Each motorised joint of our exoskeleton needs a hub that ties the gear's output cup to the limb link through the joint bearing. Four per machine, 200 a year.

Zero is the link's bearing face; heights run toward the gear.

- Bearing inner ring: bore 40, from 0 to 10 mm. Hub and link must clamp it.
- Link: centring bore 16 mm, 2.5 mm deep below zero. Six M5 screws on a 30 mm circle, at 45°, 90°, 135° and their opposites.
- Gear cup: seats at 12 mm, is 3 mm thick and has a 24 mm bore to centre on. Eight M4 screws on a 32 mm circle, from 22.5° in steps of 45°.
- Two 5 mm dowels, at 0° and 180° on 32 mm, reach from the link through the hub into the gear cup.
- An encoder spindle with a 5 mm shank, 12 mm long, presses in from the gear side.

The worst torque is the knee brake's 132 N m.

Sixteen holes share a ring inside a 40 mm journal, with walls down to about 1.6 mm between them. That calls for steel: 42CrMo4, turned from bar so that both pilots and the journal run true to each other.

If the dowels alone took the torque, each would press with 132 / 0.032 = 4.1 kN, about 70 MPa on the hub's hole. The dowel holes are reamed together with the link, so both dowels bear.

The journal is 40.01 mm for a light press. A 46 mm flange, 2 mm thick, backs the ring. The hub's lower face, around its pilot, stops 0.15 mm above zero, so the M5 screws pull the link against the bearing ring and not against the hub.

Pilots of 15.97 and 23.99 mm centre the link and the gear. The spindle's bore is 13 mm deep, 1 mm more than its shank.

CAD program (build123d, mm):

```python
"""Output hub. The link's bearing face, zero in the brief, lies at z = 12.5 here; z runs toward the gear."""

from math import cos, radians, sin
from build123d import *

PILOT = 0.03
TIGHT = 0.01
LEAD_IN = 0.5
OUTPUT_BEARING = (40, 65, 10)
BEARING_Z = 12.5
CLAMP_GAP = 0.15
HUB_TOP = 24.5
HUB_PILOT = 16
OUTPUT_PCD = 30
OUTPUT_DOWEL = (5, 22)
FLEX_BOSS = 3
FLEX_BORE = 24
FLEX_PCD = 32
REGISTER = 0.01
SPINDLE_SEAT = (5, 12)
Z = Vector(0, 0, 1)
BELOW = (Align.CENTER, Align.CENTER, Align.MAX)
CUT = Mode.SUBTRACT


def at(point, way=Z, x=None):
    return Plane(point, x_dir=x, z_dir=way).location


def polar(r, angle):
    return r * cos(radians(angle)), r * sin(radians(angle))


def ring_of(count, pcd, z, start=0):
    return [(*polar(pcd / 2, start + 360 * k / count), z) for k in range(count)]


def turn(*outline, mode=Mode.ADD):
    """Revolves an outline of (diameter, z) corners about z. A third number chamfers that corner."""
    points = [Vector(p[0] / 2, p[1]) for p in outline]
    broken = []
    for k, (corner, p) in enumerate(zip(outline, points)):
        beside = points[k - 1], points[(k + 1) % len(points)]
        broken += [p + (q - p).normalized() * corner[2] for q in beside] if len(corner) > 2 else [p]
    revolve(Face(Wire.make_polygon([(p.X, 0, p.Y) for p in broken])), Axis.Z, mode=mode)


def drill(d, depth, points, face=Z):
    """Holes that start at the points, in a face that looks along face."""
    with Locations([at(p, face) for p in points]):
        Cylinder(d / 2, depth, align=BELOW, mode=CUT)


def output_screws(z):
    return [p for k, p in enumerate(ring_of(8, OUTPUT_PCD, z)) if k % 4]


def output_dowels(z):
    """Hub and link are screwed together on their pilot, drilled and reamed 5 H7 in one pass, numbered, and stay a set.
    The dowels' diamond heads stand in the flexspline, which its own pilot centres."""
    return ring_of(2, FLEX_PCD, z)


journal, flange, shoulder, top = OUTPUT_BEARING[0] + TIGHT, OUTPUT_BEARING[0] + 6, BEARING_Z + OUTPUT_BEARING[2], HUB_TOP + FLEX_BOSS
end = BEARING_Z + CLAMP_GAP
with BuildPart() as hub:
    turn((0, BEARING_Z - 2), (HUB_PILOT - PILOT, BEARING_Z - 2, LEAD_IN), (HUB_PILOT - PILOT, end), (journal, end, LEAD_IN), (journal, shoulder),
         (flange, shoulder), (flange, HUB_TOP), (FLEX_BORE - REGISTER, HUB_TOP), (FLEX_BORE - REGISTER, top, LEAD_IN), (0, top))
    drill(5, HUB_TOP - BEARING_Z, output_screws(HUB_TOP))  # M5
    drill(OUTPUT_DOWEL[0], HUB_TOP - BEARING_Z, output_dowels(HUB_TOP))  # 5 H7
    drill(4, HUB_TOP - BEARING_Z, ring_of(8, FLEX_PCD, HUB_TOP, 22.5))  # M4
    drill(SPINDLE_SEAT[0], SPINDLE_SEAT[1] + 1, [(0, 0, top)])

result = hub.part
```
